Needed: 400,000 tyres a year for the driven wheels of a 1 kg floor robot on tile and laminate. The wheel's rim is 15 mm in diameter and 4.4 mm wide. Round its middle runs a bead 0.5 mm high, 1.4 mm wide at its foot. The axle lies 10 mm above the floor. Two wheels, fixed on one axle, share a turret that swivels about a vertical axis, 14.25 mm inboard of each tyre's mid-plane, within a fixed round wall of 19.2 mm radius. Each tyre carries 2.1 N. It must grip while rolling, scrub along its tread, one tyre forward and the other back, when the turret swivels, stay on its rim without glue, and never touch the wall.

The axle's height sets the outside diameter at 20 mm. For grip I choose a thermoplastic elastomer, which moulds like any plastic and needs no curing.

The free bore is 2.5 % under the rim, 14.6 mm, so the tyre holds by its own stretch. A groove 0.6 mm deep takes the wheel's bead and stops the tyre from walking off when it scrubs. In the mould the tyre strips off the core's matching bead.

The shoulders matter most. With square edges the tyre's outer corner would reach √(16.45² + 10²) = 19.25 mm from the swivel axis, with no clearance left at the wall. Rounded to 2.1 mm, it reaches 18.5 mm and leaves about 0.7 mm. The tread is then almost a half round with a 0.2 mm flat. It touches the floor close to its mid-plane, so the scrubbing radius stays near 14.25 mm.

CAD program (CadQuery, mm):

```python
"""Drive tyre."""

import cadquery as cq

tyre_stretch = 0.025
drive_tyre_d = 20
drive_rim_d = 15
drive_tyre_w = 4.4
bead_h = 0.5  # keys each tyre on its rim
shoulder = 2.1

r, big, h = drive_rim_d / 2 * (1 - tyre_stretch), drive_tyre_d / 2, drive_tyre_w / 2

result = (
    cq.Workplane("XZ")
    .polyline([
        (r, -h),
        (big, -h),
        (big, h),
        (r, h),
        (r, 0.75),
        (r + bead_h + 0.1, 0.45),
        (r + bead_h + 0.1, -0.45),
        (r, -0.75),
    ])
    .close()
    .revolve(360, (0, 0, 0), (0, 1, 0))
    .edges("%CIRCLE")
    .edges(cq.selectors.RadiusNthSelector(-1))
    .fillet(shoulder)
)
```
